- Seats an emergency stop button in the side of a vehicle's ABS shell.
- Datum: the shell's outer face. The shell is 4 mm thick and painted, with a 50 mm round opening. From 22 mm above the opening's centre the face curves inward, at a radius of 42 mm.
- The button's head may stand at most 17 mm out of the shell, so that the bumper meets obstacles first.
- Button: head 40 mm across, its front 39 mm above the surface it is mounted on. It latches 5 mm lower and is twisted free by hand.
- It needs a 22.3 mm hole with a notch 3.2 mm wide, 24.1 mm measured over hole and notch. A 29 mm nut clamps from behind.
- People hit it hard. It must not turn or come loose.
- 400 a year.

Mounted straight on the shell, the button would stand 39 mm out. The well lowers its seat to 23 mm below the surface, so the head ends 16 mm out. Latched, it still stands 10 mm above the well's rim, enough for fingers to twist it.

The bore is 45 mm, leaving 2.5 mm round the head. The outside is 49.6 mm, an easy fit in the opening, with 2.3 mm of wall. The floor is 3 mm thick and has the button's hole and notch. The notch stops the button from turning.

A 55 mm rim, 1 mm thick, lies on the shell's face. A blow therefore presses the rim against the shell instead of shearing the glue. At the top the face curves away from the rim by up to 0.3 mm, so the glue must be one that fills gaps.

ABS bonds well to the ABS shell, once the paint is sanded off where the glue goes: in the opening and under the rim. At 400 a year I turn the wells from rod in two set-ups, and broach the notch. A mould would hardly be used.

The well is yellow, as ISO 13850 calls for behind an emergency stop; a dark red one would hide the red button. ABS rod is stocked mostly in black and natural, so the turned wells are painted signal yellow, RAL 1003, with the same kind of paint as the shell. They are sprayed from the front, standing in a plate with 50 mm openings, which keeps the outside and the rim's underside bare for the glue. A plug keeps the paint out of the button's hole and notch.

The model, in OpenSCAD:

```openscad
// Stop button well. Sinks a stop button inside the bumpers' outline; latched, its head still stands 10 above the rim, for the fingers that twist it free.

$fn = 192;

LEAD_IN = 0.5;
WELL_HOLE = 50;
WELL_BORE = 45;
WELL_RIM_D = 55;
WELL_RIM_T = 1;
WELL_DEPTH = 26;
WELL_FLOOR = 3;
STOP_HOLE = 22.3;
STOP_NOTCH = [3.2, 24.1];  // IEC 60947-5-1, against turning: its width, and the size over hole and notch
WELL_D = WELL_HOLE - 0.4;
eps = 0.01;

// painted yellow inside and on the rim's front (ISO 13850); bare where the glue goes
module well() {
    floor_z = -WELL_DEPTH;
    r = WELL_D / 2;

    difference() {
        rotate_extrude()
            polygon([
                [STOP_HOLE / 2, floor_z],
                [r - LEAD_IN, floor_z],
                [r, floor_z + LEAD_IN],
                [r, 0],
                [WELL_RIM_D / 2, 0],
                [WELL_RIM_D / 2, WELL_RIM_T - LEAD_IN],
                [WELL_RIM_D / 2 - LEAD_IN, WELL_RIM_T],
                [WELL_BORE / 2, WELL_RIM_T],
                [WELL_BORE / 2, floor_z + WELL_FLOOR],
                [STOP_HOLE / 2, floor_z + WELL_FLOOR]
            ]);

        translate([0, -STOP_NOTCH[0] / 2, floor_z - eps])
            cube([STOP_NOTCH[1] - STOP_HOLE / 2, STOP_NOTCH[0], WELL_FLOOR + 2 * eps]);
    }
}

well();
```
